A slow cooker's removable crock hangs in this heated well. Depths are below the crock's flange, which rests on the part; radii are from the axis.

- Crock: outer radius 99.9 mm at the flange, tapering 4° a side; underside at 109.5 mm, foot ring to 111.5 mm. Keep 2 to 5 mm between the walls.
- A band heater, 30 mm high, is drawn tight round the outside, centred at 69.8 mm.
- The part sits on a steel shell, 109.3 to 110 mm in radius, and must shed spills outside it. A notch in the shell's top edge, 17.6 mm wide and 4.5 mm deep with 20° flanks, centred 6.3 mm right of the rear centreline, seen from the front, stops it turning.
- An M4 bolt on the axis pulls down with 125 N; head and seal stand 4.1 mm high.
- At the front, a switch reaches in to 95 mm radius below 110 mm depth.
- A 3 mm rivet holds a fuse clip below the heater, on the right, at 101 mm depth.
- Yearly need: 500,000.

Heat has to spread from a narrow band, so the well is aluminium: alloy 3003, 0.8 mm, deep-drawn, with heat-proof paint inside and on the rim.

The wall has a straight land of 98.5 mm inside radius for the heater and then opens to 104 mm at the mouth. This leaves 2.25 mm to the crock at the tightest place, the top of the land. A 38 mm corner joins wall and floor; it suits the draw and gives the switch its room.

The floor rises as a shallow cone to a boss 7 mm high. Spills run away from the bolt's hole, and the head still clears the crock by about 3 mm.

At the top the rim turns over the shell and hangs 6 mm down outside it, so drips stay out. A dent 3.5 mm deep in the rim drops into the shell's notch.

CAD program (OpenSCAD, mm):

```openscad
/*
Liner.

z = 0 is the inside of the floor at its lowest, and z points up; the crock's flange rests at z = 123.8, so a depth in the brief is 123.8 - z.
The front is toward -y, the right toward +x. SHELL_Z, SHELL_TOP, LINER_FLOOR_Z, LAND_TOP_Z and RIM_TOP are heights above the table.
*/

$fn = 96;
REVOLVE_FN = 180;
eps = 0.1;

SHELL_R = 110;
SHELL_H = 163;
SHELL_Z = 17;
SHELL_TOP = SHELL_Z + SHELL_H;
M4_HOLE = 4.5;
KEY_X = 6.3;
KEY_W = 17;
KEY_H = 3.5;
KEY_FLANK = 20;
KEY_R = 1.6;
RIM_R = 1.8;
RIM_DROP = 6;
LINER_MOUTH = 104;
LINER_LAND = 98.5;
LINER_FLOOR_Z = 57;
LAND_TOP_Z = 128;
LINER_T = 0.8;
LINER_CORNER = 38;
MOUTH_BLEND = 3;
LAND_BLEND = 20;
// the floor rises to a boss: it bears the tie bolt's pull, and spills run away from the hole
BOSS_R = 5.5;
BOSS_H = 7;
CONE_TOP_R = 12;
CONE_H = 4.5;
CONE_R = 57;
RIM_TOP = SHELL_TOP + LINER_T;
RIVET_DIP = 23;
RIVET_HOLE = 3.1;
FORM_BASE = 20;  // depth of the forms under the drawn pieces

SKIRT_R = SHELL_R + RIM_R + LINER_T;
LINER_H = RIM_TOP - LINER_FLOOR_Z;

// [radius from the axis, height, blend radius]
LINER_LINE = [
    [0, BOSS_H],
    [BOSS_R, BOSS_H, MOUTH_BLEND],
    [CONE_TOP_R, CONE_H, LAND_BLEND],
    [CONE_R, 0, LINER_CORNER],
    [LINER_LAND, 0, LINER_CORNER],
    [LINER_LAND, LAND_TOP_Z - LINER_FLOOR_Z, LAND_BLEND],
    [LINER_MOUTH, LINER_H, MOUTH_BLEND],
    [SKIRT_R, LINER_H, RIM_R + LINER_T],
    [SKIRT_R, LINER_H - LINER_T - RIM_DROP]
];

// A wedge at the rear that reaches h below the rim's underside at height z; cut from the forms, it leaves the rim's dent. A negative grow draws its flanks in.
module key(grow, h, z) {
    slope = tan(KEY_FLANK);
    half = KEY_W / 2 + grow / cos(KEY_FLANK) + KEY_H * slope;
    tip = half - (KEY_H + h) * slope;
    r = KEY_R + grow;
    translate([0, SHELL_R + 11, 0])
        rotate([90, 0, 0])
            linear_extrude(SHELL_R + 11)
                offset(r = r) offset(delta = -r)
                    polygon([
                        [KEY_X - half, z + KEY_H],
                        [KEY_X - tip, z - h],
                        [KEY_X + tip, z - h],
                        [KEY_X + half, z + KEY_H]
                    ]);
}

function heading(from, to) = atan2(to[1] - from[1], to[0] - from[0]);

// The arc that blends a corner of a line, moved to the right of the line by inset.
function blend(before, corner, after, inset) =
    let (
        radius = corner[2],
        way_in = heading(before, corner),
        turn = heading(corner, after) - way_in,
        side = sign(turn),
        back = radius * tan(abs(turn) / 2),
        centre = [corner[0], corner[1]]
            - back * [cos(way_in), sin(way_in)]
            + side * radius * [-sin(way_in), cos(way_in)],
        steps = ceil(abs(turn) / 360 * $fn)
    )
    [for (i = [0 : steps])
        let (a = way_in + turn * i / steps)
        centre + (side * radius + inset) * [sin(a), -cos(a)]];

// The solid under the upper face of a drawn piece that ends in a skirt; with inset, under its lower face.
module beneath(corners, inset) {
    last = len(corners) - 1;
    skirt_r = corners[last][0];
    edge_z = corners[last][1];
    over = inset > 0 ? eps : 0;  // the lower form cuts past the skirt and the base
    points = [
        [corners[0][0], corners[0][1] - inset],
        for (i = [1 : last - 1])
            each blend(corners[i - 1], corners[i], corners[i + 1], inset),
        [skirt_r - inset, edge_z],
        if (inset > 0) [skirt_r + over, edge_z],
        [skirt_r + over, -FORM_BASE - over],
        [0, -FORM_BASE - over]
    ];
    rotate_extrude($fn = REVOLVE_FN)
        polygon(points);
}

// Places its children on the outside of the liner's corner, facing outward.
module on_corner(dip) {
    translate([LINER_LAND - LINER_CORNER, 0, LINER_CORNER])
        rotate([0, 90 + dip, 0])
            translate([0, 0, LINER_CORNER + LINER_T])
                children();
}

module liner_form(inset) {
    rise = LINER_T - inset;
    difference() {
        beneath(LINER_LINE, inset);
        key(-rise, KEY_H - rise, LINER_H - LINER_T);
    }
}

module bolt_hole() {
    translate([0, 0, BOSS_H])
        cylinder(d = M4_HOLE, h = 4, center = true);
}

module rivet_hole() {
    on_corner(RIVET_DIP)
        cylinder(d = RIVET_HOLE, h = 4, center = true);
}

difference() {
    liner_form(0);
    liner_form(LINER_T);
    bolt_hole();
    rivet_hole();
}
```
